- Main shell of a surge arrester that pushes onto five busbars; a side cover closes it.
- Datum: X from the middle bar, Y forwards from a plane 10 mm behind the bars' front faces, Z from the cover's outer face.
- Bars 12 x 5 at X 0, ±40, ±80.
- Cabinet slot 46 mm for a 45 mm nose centred on X 1; nothing beyond Z 36 or X 115.
- Locking slide: Y 17.1 to 19.8, Z 13 to 27.5, moving 4 mm along X. Its hooks pass on the -X side of each bar. Its 6 mm spring needs a seat at X 90.2, Y 23, Z 22.
- Copper plate inside with 3 mm holes at X 66 and -20, Y 50, back face at Z 27.2.
- Earth terminal: M6 screw axis X -99, Z 24.3, tightened to 4 N m from the front; 8 mm wire from the -X end.
- Status flag seen from the front at X 0, Z 11.5. Its 4 mm return spring needs a seat at X -81, Y 72, Z 10.8.
- Clear pane and red plate at the flag, each 1 mm thick, X -3 to 5, Z 3.3 to 34, with back faces at Y 98.8 and 93.5.
- Busbar contacts, Z 2.2 to 12.6, reach past both edges of each bar.
- The slide's pull loop comes out at the -X end, Y 5.3 to 9.8, Z 5 to 16.
- A blank closes the bay's opening in the front wall at Y 61: X 78.7 to 94.2, Z 1.8 to 14.
- Live inside, 40 °C, no access for a 12 mm finger.
- 30,000 a year.

The shell must insulate, resist fire and hold many small parts in place, so it is moulded in PA6-GF30 V0. The mould opens across the width. Ribs, bosses and the slots for the hooks then all open towards the cover, with 0.6° of draft. Side cores make the window and tool hole from the front and the wire entry from the end.

Walls are 1.8 mm, but only 1.3 mm behind the terminal's pocket. The long screw bosses, 4.8 mm across at the root, are cored from the back to avoid thick plastic. Each has a 1.9 mm pilot in which a 2.2 mm screw forms its thread.

The feet leave 12.6 mm for a 12 mm bar and have sloped lead-ins. On the hooks' side they are only a shallow strip at the back, which leaves the hooks their room. A 2 mm wide rib without draft gives each bar a level seat.

Ribs brace the terminal's pocket against the 4 N m. The tool hole starts at 10 mm and the wire entry at 9 x 9.4 mm, both too small for the finger.

The model, in CadQuery:

```python
"""Housing."""

import math
import cadquery as cq

WALL, RIB, DRAFT, CORNER, EDGE = 1.8, 1.5, 0.6, 1.5, 1
PLAY, FIT = 0.2, 0.3  # round moulded pieces, and round the soldered works
PITCH = 40
BAR_W = 12
BARS = [k * PITCH for k in (2, 1, 0, -1, -2)]
EARTH = BARS[-1]
NEAR, FAR, BASE, SHOULDER, TOP = -116, 115, 10, 78, 102
BODY_W, TERMINAL_W, NOSE_W = 29.5, 32.5, 36
NOSE, NOSE_X, NOSE_SLANT, NOSE_EAVE = 45, 1, 11.5, 1.5  # DIN 43880 nose, for a cover slot of 46
LOW_STEP, BAY_STEP, LEDGE_STEP = 46.5, 61, 69
SHOULDER_END, LEDGE_END, MID_END, BAY_END = 71, 78.5, 91, 96
TERMINAL_END, PRONG_FACE, ENTRY_FACE = -87.5, -110, -113.5
RECESS, RECESS_Z, NOTCH_Z, BAY_Z = (19, 37), 16.5, 20, 25
SKIRT, SKIRT_END = 5, -112
FLOOR, TERMINAL_FLOOR, NOSE_FLOOR, CEILING = BODY_W - WALL, TERMINAL_W - WALL, NOSE_W - WALL, SHOULDER - WALL
BLOCKS = [  # x0, x1, y0, y1, and how far each reaches across
    (ENTRY_FACE, FAR, BASE, LOW_STEP, BODY_W),
    (PRONG_FACE, BAY_END, BASE, BAY_STEP, BAY_Z),
    (PRONG_FACE, MID_END, BASE, BAY_STEP, BODY_W),
    (PRONG_FACE, LEDGE_END, BASE, LEDGE_STEP, RECESS_Z),
    (PRONG_FACE, SHOULDER_END, BASE, SHOULDER, BODY_W),
    (NOSE_X - NOSE / 2, NOSE_X + NOSE / 2, LEDGE_STEP, TOP, NOSE_W),
    (NEAR, TERMINAL_END, BASE, SHOULDER, RECESS_Z),
    (NEAR, TERMINAL_END, RECESS[1], SHOULDER, NOTCH_Z),
    (PRONG_FACE, TERMINAL_END, BASE, SHOULDER, TERMINAL_W),
    (ENTRY_FACE, TERMINAL_END, BASE, LOW_STEP, TERMINAL_W),
    (NEAR, TERMINAL_END, RECESS[1], LOW_STEP, TERMINAL_W),
    (NEAR, TERMINAL_END, BASE, RECESS[0], TERMINAL_W),
]
WINDOW, WINDOW_Z = (6, 3.6), 11.5
PRONG_Y, PRONG_Z, GROOVE = (58.5, 66), (24.5, 29.5), 0.6
PRONG = [(-1, 2, 3.2), (2.6, 1.3, 1.7), (4.8, 1.1, 1.5)]  # how far out, high, wide
POCKET, POCKET_AT, POCKET_DEPTH = 4, (8.3, 27), 3
BAY, BAY_DEPTH, BAY_R = (LEDGE_END + PLAY, BAY_END - WALL), 14, 5.5
BLANK_Y, BLANK_FLANGE = BAY_STEP - WALL - PLAY, 1.2
FOOT_IN, FOOT_OUT, FOOT_LEAD, FOOT_WINDOW = BAR_W / 2 + 0.3, 13, (2, 4), (8.9, 11.3)
SLOT, FOOT_BACK, SEAT_W = (4.5, 13.3), BODY_W + RIB, 2
PAD_D = 6.6
PAD_Z = 3.1
BOSS_D = 4.8
PILOT_D = 1.9
PILOT_Z = 12.5
BOSS_CORE = 2.2
BASE_SCREWS = [(x, 14.5) for x in (111, *(bar - 17 for bar in BARS[:4]), -108)]
NOSE_SCREWS = [(NOSE_X + side * 17.5, 78.5) for side in (1, -1)]
LEDGE_SCREW, END_SCREW, CORNER_SCREW = (73.5, 63), (-110, 71.5), (110.5, 42)
SCREWS = [*BASE_SCREWS, *NOSE_SCREWS, LEDGE_SCREW, END_SCREW, CORNER_SCREW]
STEM = 2.8
SLIDE_Y, SLIDE_Z, SLIDE_END, ROOF_Z = (17.1, 19.8), (13, FLOOR - PLAY), FAR - WALL - PLAY, 17  # the hooks span the middle of the case
LATCH_SPRING = dict(wire=0.8, outer=6, active_coils=12, free_length=26, fitted_length=20)
LATCH_SPRING_Y = 23
LATCH_SEAT = SLIDE_END - STEM - LATCH_SPRING["fitted_length"]
LINK_T = 1.2
EARTH_T = 2
LINK_Y = 22
VARISTOR_Y = 50
NECK = (42, 56)
PEG_D = 3
STACK_PLAY = 0.5
NEUTRAL_Z = FLOOR - STACK_PLAY - LINK_T  # the copper plate's face toward the cover
BRIDGE_Y = LINK_Y + LINK_T
PEGS = [(x, VARISTOR_Y) for x in (66, -PITCH / 2)]
TROUGH = (67.7, 74)
INDICATOR_Y, INDICATOR_Z, ROD = (68, CEILING - 0.3), (9.8, 11.8), 2.2
RETURN_SPRING = dict(wire=0.3, outer=4, active_coils=14, free_length=23, fitted_length=20)
CARD_X = (-3, 5)
CARD_T = 1
PANE_Y = 98.8
RED_Y = 93.5
CELLS_END = 1.5 * PITCH
RETURN_X = -CELLS_END - 1
RETURN_Y = sum(INDICATOR_Y) / 2
RETURN_SEAT = RETURN_X - RETURN_SPRING["fitted_length"]
TERMINAL_X, TERMINAL_Z, TOOL_HOLE, ENTRY, ENTRY_Y, ENTRY_FLARE = -99, 24.3, 10, (9.4, 9), 22.4, 2
CAGE_T = 2
CAGE_W = 13.4
CAGE_L = 12.6
CAGE_Y = 22.2
TONGUE_Y = 31
CLAMP_L = 20
CLAMP_HEAD = (10, 6)
CLAMP_Y = TONGUE_Y + EARTH_T + CLAMP_L
CAPTIVE_Y = CLAMP_Y + CLAMP_HEAD[1] + PLAY


def about(x, y, length, width):
    """The rectangle round a middle."""
    return x - length / 2, x + length / 2, y - width / 2, y + width / 2


def drafted(corners, z0, z1, angle=DRAFT, radius=0):
    """A prism on corners (x, y), anticlockwise, narrowing toward z1 by the mould's draft; radius rounds its outer corners."""
    shrink = abs(z1 - z0) * math.tan(math.radians(angle))
    rise, up = cq.Vector(0, 0, z1 - z0), cq.Vector(0, 0, 1)
    points = [cq.Vector(x, y, z0) for x, y in corners]
    foot, head, faces = [], [], []
    for before, here, after in zip(points[-1:] + points, points, points[1:] + points[:1]):
        u, v = (here - before).normalized(), (after - here).normalized()
        if radius and u.cross(v).z > 0:
            # The axis of a rounded corner stays upright, so its face is a quarter of a cone
            axis = here + (v - u) * radius
            for ring, centre, r in ((foot, axis, radius), (head, axis + rise, radius - shrink)):
                ring.append((centre - v * r, centre + (u - v).normalized() * r, centre + u * r))
            cone = cq.Solid.makeCone(radius, radius - shrink, z1 - z0, axis, up, 90)
            cone = cone.rotate(axis, axis + up, math.degrees(math.atan2(-v.y, -v.x)))
            faces += [face for face in cone.Faces() if face.geomType() == "CONE"]
        else:
            foot.append((here,))
            head.append((here + rise + up.cross(u + v) * (shrink / (1 + u.dot(v))),))
    for ring in (foot, head):
        edges = []
        for corner, following in zip(ring, ring[1:] + ring[:1]):
            if len(corner) == 3:
                edges.append(cq.Edge.makeThreePointArc(*corner))
            edges.append(cq.Edge.makeLine(corner[-1], following[0]))
        faces.append(cq.Face.makeFromWires(cq.Wire.assembleEdges(edges)))
    for i in range(len(foot)):
        side = [foot[i - 1][-1], foot[i][0], head[i][0], head[i - 1][-1]]
        faces.append(cq.Face.makeFromWires(cq.Wire.makePolygon(side, close=True)))
    return cq.Solid.makeSolid(cq.Shell.makeShell(faces))


def spans(rectangles, z0, z1, angle=DRAFT, on="XY"):
    """Drafted prisms on rectangles (x0, x1, y0, y1)."""
    place = cq.Location(cq.Plane.named(on))
    solids = []
    for x0, x1, y0, y1 in rectangles:
        x0, x1 = sorted((x0, x1))
        solids.append(drafted([(x0, y0), (x1, y0), (x1, y1), (x0, y1)], z0, z1, angle).moved(place))
    return cq.Workplane().newObject(solids)


def discs(places, d, z0, z1, angle=DRAFT, on="XY"):
    """Drafted round pins."""
    place = cq.Location(cq.Plane.named(on))
    height = abs(z1 - z0)
    tip = d / 2 - height * math.tan(math.radians(angle))
    return cq.Workplane().newObject(
        [cq.Solid.makeCone(d / 2, tip, height, cq.Vector(x, y, z0), cq.Vector(0, 0, z1 - z0)).moved(place) for x, y in places]
    )


def outline(z, inset=0):
    """The corners of the case's side outline at the depth z, or of a line inside it."""
    blocks = [
        (x0 + inset, x1 - inset, y0 + inset, y1 - inset)
        for x0, x1, y0, y1, depth in BLOCKS
        if depth == z or (depth > z and z <= BODY_W)  # above the body, the nose stands alone
    ]
    levels = sorted({y for block in blocks for y in block[2:]})
    left, right = [], []
    for low, high in zip(levels, levels[1:]):
        row = [block for block in blocks if block[2] <= low and high <= block[3]]
        for side, x in ((left, min(block[0] for block in row)), (right, max(block[1] for block in row))):
            if side and side[-1][0] == x:
                side.pop()
            else:
                side.append((x, low))
            side.append((x, high))
    return right + left[::-1]


def case(inset):
    """The stepped body with its nose and terminal block, or the room inside it."""
    body = cq.Workplane()
    for z in sorted({block[4] for block in BLOCKS}):
        step = cq.Workplane(obj=drafted(outline(z, inset), WALL, z - inset, radius=EDGE if inset else CORNER))
        if z >= BODY_W:
            step = step.faces(">Z").edges().fillet(EDGE / 2 if inset else EDGE)
        body = body.union(step)
    foot, back = SHOULDER + inset / 3, NOSE_W + WALL
    under_nose = (
        cq.Workplane("YZ")
        .polyline([(0, BODY_W - inset), (foot, BODY_W - inset), (foot + NOSE_SLANT, NOSE_W - inset), (foot, back), (0, back)])
        .close()
        .extrude(NOSE, both=True)
    )
    return body.cut(under_nose)


def feet(side, z):
    """The feet beside each bar, with lead-in and window."""
    corners = [(FOOT_IN, BASE + WALL), (FOOT_IN, FOOT_LEAD[1]), (FOOT_IN + FOOT_LEAD[0], 0), (FOOT_OUT, 0), (FOOT_OUT, BASE + WALL)]
    row = [drafted([(bar + side * x, y) for x, y in corners][::side], z, FOOT_BACK) for bar in BARS]
    windows = [(bar + side * FOOT_WINDOW[0], bar + side * FOOT_WINDOW[1], FOOT_LEAD[1], BASE) for bar in BARS]
    return cq.Workplane(obj=cq.Compound.makeCompound(row)).cut(spans(windows, z, FOOT_BACK, -DRAFT))


def housing_room():
    """All that opens toward the cover: the room less its bosses and ribs, and the slots in its walls."""
    room = case(WALL)
    # Screw bosses, tied to the nearest wall
    ties = [(x - RIB, x + RIB, BASE, y) for x, y in BASE_SCREWS]
    walls = NOSE_X + NOSE / 2, NOSE_X - NOSE / 2, LEDGE_END, NEAR
    ties += [(x, wall, y - RIB / 2, y + RIB / 2) for (x, y), wall in zip((*NOSE_SCREWS, LEDGE_SCREW, END_SCREW), walls)]
    ties += [(x - RIB, FAR, *sorted((y + RIB * (1 if y > wall else -1), wall))) for (x, y), wall in ((BASE_SCREWS[0], BASE), (CORNER_SCREW, LOW_STEP))]
    room = room.cut(discs(SCREWS, BOSS_D, TERMINAL_FLOOR, PAD_Z)).cut(spans(ties, TERMINAL_FLOOR, PAD_Z))
    pads = cq.Workplane(origin=(0, 0, WALL)).pushPoints(SCREWS).circle((PAD_D + PLAY) / 2).extrude(PAD_Z - WALL)
    room = room.union(pads).union(discs(SCREWS, PILOT_D, PAD_Z, PILOT_Z))
    # Roof of the slide's channel, seat of its spring, and a rib over each bar that carries it
    left, right = TERMINAL_X - CAGE_L / 2 - PLAY, TERMINAL_X + CAGE_L / 2 + PLAY
    roof, over = SLIDE_Y[1] + PLAY, LATCH_SPRING_Y + LATCH_SPRING["outer"] / 2 + PLAY
    ribs = [(right, LATCH_SEAT, roof, roof + RIB), (LATCH_SEAT - RIB, LATCH_SEAT, roof, over + RIB), (LATCH_SEAT - RIB, LATCH_SEAT + 14, over, over + RIB)]
    room = room.cut(spans(ribs, TERMINAL_FLOOR, ROOF_Z))
    ribs = [(bar - SLOT[0] + 0.5, bar - SLOT[0] + 0.5 + RIB, BASE, SLIDE_Y[0] + 0.1) for bar in BARS]
    room = room.cut(spans(ribs, FLOOR, SLIDE_Z[0]))
    # End walls of the cells, seat of the indicator's spring, ledges for the blank, pegs for the neutral link
    ribs = [(side * CELLS_END, side * (CELLS_END + RIB), *y) for side, top in ((1, SHOULDER), (-1, TROUGH[0])) for y in ((BRIDGE_Y + RIB, NECK[0] - 0.5), (NECK[1] + 0.5, top))]
    ledge, web = BLANK_Y - BLANK_FLANGE, BAY[0] - BLANK_FLANGE - PLAY
    ribs += [*(about(x, ledge - RIB / 2, 4, RIB) for x in BAY), (LEDGE_SCREW[0] + RIB, web, ledge - RIB, LEDGE_SCREW[1])]
    ribs += [(RETURN_SEAT - RIB, RETURN_SEAT, TROUGH[0], SHOULDER)]
    room = room.cut(spans(ribs, FLOOR, PAD_Z + PLAY))
    room = room.union(spans([about(RETURN_SEAT - RIB / 2, RETURN_Y, 2 * RIB, ROD + 3 * PLAY)], WALL, INDICATOR_Z[1] + PLAY))
    pegs = cq.Workplane(origin=(0, 0, NEUTRAL_Z - FIT)).pushPoints(PEGS).circle((PEG_D - FIT) / 2).extrude(FLOOR - NEUTRAL_Z + FIT)
    room = room.cut(pegs)
    # Rails for the pane and the red plate
    rails = []
    for x, out in zip(CARD_X, (-1, 1)):
        rails += [
            (x + out * RIB, x + out * PLAY, RED_Y - RIB, TOP),
            (x + out * RIB, x - out, RED_Y - RIB, RED_Y - 0.1),
            (x + out * RIB, x - out, RED_Y + CARD_T + 0.1, PANE_Y - 0.1),
        ]
    room = room.cut(spans(rails, NOSE_FLOOR, NOSE_W / 2))
    # The terminal's pocket, braced against the screw's torque, its wire tunnel and tool tube
    seat, under, over, front = CAGE_Y - CAGE_T, TONGUE_Y - PLAY, TONGUE_Y + EARTH_T + PLAY, TERMINAL_Z - TOOL_HOLE / 2 - WALL
    ribs = [(NEAR, left, ENTRY_Y - WALL, ENTRY_Y + ENTRY[0] + WALL), (TERMINAL_X - RIB / 2, TERMINAL_X + RIB / 2, BASE, seat), (right, right + RIB, roof, under)]
    ribs += [(right, EARTH, under - RIB, under), (right, EARTH, over, over + RIB)]
    ribs += [(left - RIB, left, over, CAPTIVE_Y + 1), (right, right + RIB, over, CAPTIVE_Y + 1)]
    room = room.cut(spans(ribs, TERMINAL_FLOOR, front))
    pocket = (
        cq.Workplane(origin=((left + right) / 2, (seat + CAPTIVE_Y) / 2, TERMINAL_FLOOR))
        .rect(right - left, CAPTIVE_Y - seat)
        .extrude(TERMINAL_Z + CAGE_W / 2 + PLAY - TERMINAL_FLOOR)
    )
    room = room.union(pocket)
    tube = spans([(left - RIB, right + RIB, CAPTIVE_Y, SHOULDER)], TERMINAL_FLOOR, front)
    room = room.cut(tube.faces("<Z").edges("|Y").fillet(TOOL_HOLE / 2))
    # Slots for contacts and hooks
    for side, depth in ((1, SLIDE_Z[0]), (-1, FLOOR)):
        room = room.union(spans([(bar + side * SLOT[0], bar + side * SLOT[1], -1, BASE + WALL + 1) for bar in BARS], WALL, depth))
    # Notch for the pull loop
    room = room.union(spans([(NEAR - 1, SKIRT_END + 0.5, SKIRT - 1, BASE + 0.4)], WALL, RECESS_Z))
    # The bay's opening, with its round tongue
    tongue = cq.Workplane("ZX", origin=(sum(BAY) / 2, BASE, BAY_DEPTH + PLAY)).circle(BAY_R).extrude(TOP - BASE)
    return room.union(spans([(*BAY, BLANK_Y - 1, BAY_STEP + 1)], WALL, BAY_DEPTH).cut(tongue))


# The top strip of the cover's plate, with its rounded edge, is the eave of the housing's nose
eave = (
    cq.Workplane(origin=(NOSE_X, (LEDGE_STEP + TOP) / 2, 0))
    .rect(NOSE, TOP - LEDGE_STEP)
    .extrude(WALL)
    .edges("|Z")
    .fillet(CORNER)
    .faces("<Z")
    .edges()
    .fillet(EDGE)
    .cut(cq.Workplane().box(2 * NOSE, TOP - NOSE_EAVE, 4 * WALL, centered=(True, False, True)))
)
housing = case(0).union(eave)

# A level seat for each bar
seats = (
    cq.Workplane(origin=(0, 0, WALL))
    .pushPoints([(bar, BASE + WALL / 2) for bar in BARS])
    .rect(SEAT_W, WALL)
    .extrude(BODY_W - WALL)
)
housing = housing.union(seats)
for side, z in ((1, SLIDE_Z[0]), (-1, FLOOR)):
    housing = housing.union(feet(side, z))
housing = housing.union(spans([(NEAR + PLAY, SKIRT_END, SKIRT, BASE + WALL)], RECESS_Z, TERMINAL_FLOOR))

# Four tapered prongs and the groove between them
for y in PRONG_Y:
    for z in PRONG_Z:
        sections = [cq.Workplane("YZ", origin=(PRONG_FACE - out, y, z)).rect(*size).val() for out, *size in PRONG]
        housing = housing.union(cq.Workplane(obj=cq.Solid.makeLoft(sections, True)))
groove = cq.Workplane(origin=(PRONG_FACE, PRONG_Y[0] + 1.5, NOTCH_Z + 1)).box(
    GROOVE, PRONG_Y[1] - PRONG_Y[0] - 3, NOSE_W - NOTCH_Z - 1, centered=False
)
housing = housing.cut(groove).cut(housing_room())

# The status window, and the tool hole with the lip that keeps the screw captive
lip = cq.Workplane("ZX", origin=(TERMINAL_X, CAPTIVE_Y - PLAY, TERMINAL_Z)).circle((CLAMP_HEAD[0] - 2.4) / 2).extrude(WALL + PLAY)
housing = (
    housing.cut(spans([about(WINDOW_Z, 0, *WINDOW)], PANE_Y, TOP + 1, -DRAFT, "ZX"))
    .cut(discs([(TERMINAL_Z, TERMINAL_X)], TOOL_HOLE, CAPTIVE_Y + WALL, TOP + 1, -DRAFT, "ZX"))
    .cut(lip)
)

# The wire entry and the small pocket under it
housing = housing.cut(
    spans([about(ENTRY_Y + ENTRY[0] / 2, TERMINAL_Z, *ENTRY)], TERMINAL_X - CAGE_L / 2 + PLAY, NEAR - 1, -ENTRY_FLARE, "YZ")
).cut(spans([about(*POCKET_AT, POCKET, POCKET)], NEAR + POCKET_DEPTH, NEAR - 1, -DRAFT, "YZ"))

# The long bosses are cored from the back
housing = housing.cut(discs([*BASE_SCREWS, *NOSE_SCREWS, CORNER_SCREW], BOSS_CORE, PILOT_Z + WALL, NOSE_W, -DRAFT))

result = housing
```
